- An M6 cap screw clamps a thin plastic fairing to a metal web on a drone's arm. This part keeps the screw's force off the plastic.
- Datum: the web's face, with the screw's axis square to it.
- The fairing wall is 2 mm thick and has a 14 mm hole. At the axis its inner face lies 6.9 mm from the web, and it slopes by 3 degrees.
- The screw's head, 10 mm across, is on the inside of the fairing; its thread is beyond the web.
- The part must stay in the fairing when the screw is out, and hold the fairing to the web.
- Clamping force: up to 6 kN. Outdoors, with vibration.
- 60 a year.

Metal has to run unbroken from the screw's head to the web, so this is a flanged sleeve, 12 mm long with a 6.6 mm bore. The neck is 13.94 mm in diameter, to enter the 14 mm hole. Its end face, inside the chamfer, has about 101 mm², so 6 kN gives 59 MPa, which 6061-T6 bears easily. The pressure is highest under the screw's head: the ring between 6.6 and 10 mm has about 44 mm², which makes about 135 MPa, still well below the alloy's yield strength of some 270 MPa.

The neck is 7.4 mm long. That sets the flange about 0.5 mm off the plastic at the axis, and adhesive fills the gap and takes up most of the wall's slope. Over the flange's 11 mm radius the slope comes to 0.58 mm, so on one side the flange's edge pushes the wall just under 0.1 mm towards the web; a 7.5 mm neck would clear it. The wall's outer face stands 4.9 mm off the web, so nothing backs it, and a shorter neck would let the screw bend it further.

The 22 mm flange gives the bond its area and holds the fairing on. All features share one axis, so the bush is turned from bar and parted off, with no tooling.

The part in build123d (millimetres):

```python
"""Plain bush."""

from build123d import *

BUSH_HOLE, BUSH_FLANGE, BUSH_L, BUSH_NECK = 14, 22, 12, {1: 4.2, -1: 7.4}  # neck -1 is this bush's, and brings its flange to the fairing's wall; 1 is for a like bush where the wall is nearer the web
BUSH_D = BUSH_HOLE - 0.06
CLEAR = {3: 3.2, 4: 4.5, 5: 5.5, 6: 6.6, 8: 9, 12: 12.5}


def turned(*points):
    """Revolves the outline (radius, z) about z."""
    with BuildSketch(Plane.XZ) as outline:
        with BuildLine():
            Polyline(*points, close=True)
        make_face()
    return revolve(outline.sketch, Axis.Z)


def bush_outline(side):
    neck, flange, c = BUSH_NECK[side], BUSH_FLANGE / 2, 0.4
    return (BUSH_D / 2 - c, 0), (BUSH_D / 2, c), (BUSH_D / 2, neck), (flange, neck), (flange, BUSH_L - c), (flange - c, BUSH_L)


side = -1
bore = CLEAR[6]

with BuildPart() as bush:  # takes the screw's squeeze off the fairing
    turned((bore / 2, 0), *bush_outline(side), (bore / 2, BUSH_L))

result = bush.part
```
